Two inductive switches on a robot's lift mast must see the carriage 20 mm before it meets either end buffer, and stay tripped up to the buffer; this part, fixed to the carriage, is what they see. Take the centre of the lower switch's 20 mm round active face as datum, with x forward, y out of the face and z up: the upper switch is at z 920, the carriage travels 900 mm, and its flat edge lies at y 4 from x 63 to 83, with two M5 threads at x 73 and, on the lower buffer, z −8 and 10. The switches reach 8 mm on steel, a hand may push the part with 20 N, and ten are needed a year.

The switches reach their full 8 mm on steel, so the flag is mild steel, laser-cut from 3 mm sheet. It lies flat against the carriage's edge. That puts its inner face 4 mm from the switches, half their range, with no bend or shim to set.

Its height follows from the trip points. On the lower buffer its bottom edge must be 20 mm past the lower switch's centre, at z −20. On the upper buffer its top edge must be 20 mm past the upper one: 920 + 20 − 900 = 40. So it is 60 mm high, and each end edge does one job.

It is 95 mm long, from the carriage's front face to 2 mm beyond the far rim of the active face. Some 75 mm of that stands free. A 20 N push at the tip bends it 0.1 mm, so it cannot touch a switch.

Two 5.5 mm holes take the screws, and the corners are rounded at 4 mm.

The model, in FreeCAD:

```python
"""Limit flag. The axes run as in the brief, but from another origin: with the carriage on its lower buffer, the centre of the lower switch's face is at (160, -4, 812)."""

import FreeCAD as App
import Part
from FreeCAD import Vector

Y = Vector(0, 1, 0)
CLEAR = {2.5: 2.9, 3: 3.4, 4: 4.5, 5: 5.5, 6: 6.6, 8: 9, 10: 11, 12: 13.5}
BRACKET = 3

TOWER_X = 100
MAST_X = (TOWER_X, 183)
BLOCK_H = 40
CARRIAGE_X = MAST_X[1] + BLOCK_H
CARRIAGE_T = 20
FLAG_X = 148
FLAG_Z = (792, 852)
FLAG_SCREWS = [(CARRIAGE_X + CARRIAGE_T / 2, z) for z in (804, 822)]

SHELF_BACK = CARRIAGE_X + CARRIAGE_T

flag = Part.makeBox(SHELF_BACK - FLAG_X, BRACKET, FLAG_Z[1] - FLAG_Z[0], Vector(FLAG_X, 0, FLAG_Z[0]))
corners = [e for e in flag.Edges if e.BoundBox.YLength > BRACKET / 2]
flag = flag.makeFillet(4, corners)

for x, z in FLAG_SCREWS:
    flag = flag.cut(Part.makeCylinder(CLEAR[5] / 2, BRACKET + 2, Vector(x, -1, z), Y))

result = flag
Part.show(result)
```
